The screws that hold a robot's arm to its shoulder sit in a round well on the arm's underside, and a lid has to close it against dust and fingers. The well is 126 mm across; its seat lies in a 129 mm recess, 9 mm inside the arm's lower edge, with three M3 threads 7 mm deep at equal angles on a 114 mm circle. The lid swings with the arm at up to 315°/s above people's work, must come off for service, and should take a 100 N push at its middle without a lasting dent; the firm builds 500 arms a year.

A flat disc does the whole job, so it is laser-cut from 5052-H32 sheet, tumbled and painted. There is nothing to form and no tool to pay for.

The disc is 128 mm across. That leaves 0.5 mm of play all round in the recess and 1 mm of lap on the well's rim, with the three threaded bosses as firmer seats.

In 2.5 mm sheet, a push of 100 N at the middle bends it by about 0.2 mm, taken as a disc resting on its rim. It springs back from that.

With button-head screws on it, the lid stands about 4.2 mm below its seat, well inside the 9 mm that the arm's edge shields from knocks. The holes are 3.4 mm for M3.

The part in build123d (millimetres):

```python
"""Link lid."""

import math
from build123d import *

CLEAR = {3: 3.4, 4: 4.5, 5: 5.5, 6: 6.6, 8: 9, 10: 11}  # ISO 273 medium
SHEET = 2.5
LID_D = 128
LID_PCD = 114
UP = (Align.CENTER, Align.CENTER, Align.MIN)


def polar(radius, degrees, centre=(0, 0)):
    return centre[0] + radius * math.cos(math.radians(degrees)), centre[1] + radius * math.sin(math.radians(degrees))


def circle_of(pcd, count, first=0, centre=(0, 0)):
    return [polar(pcd / 2, first + k * 360 / count, centre) for k in range(count)]


LID_SCREWS = circle_of(LID_PCD, 3)

with BuildPart() as lid:
    Cylinder(LID_D / 2, SHEET, align=UP)
    with Locations(*LID_SCREWS):
        Hole(CLEAR[3] / 2)

result = lid.part
```
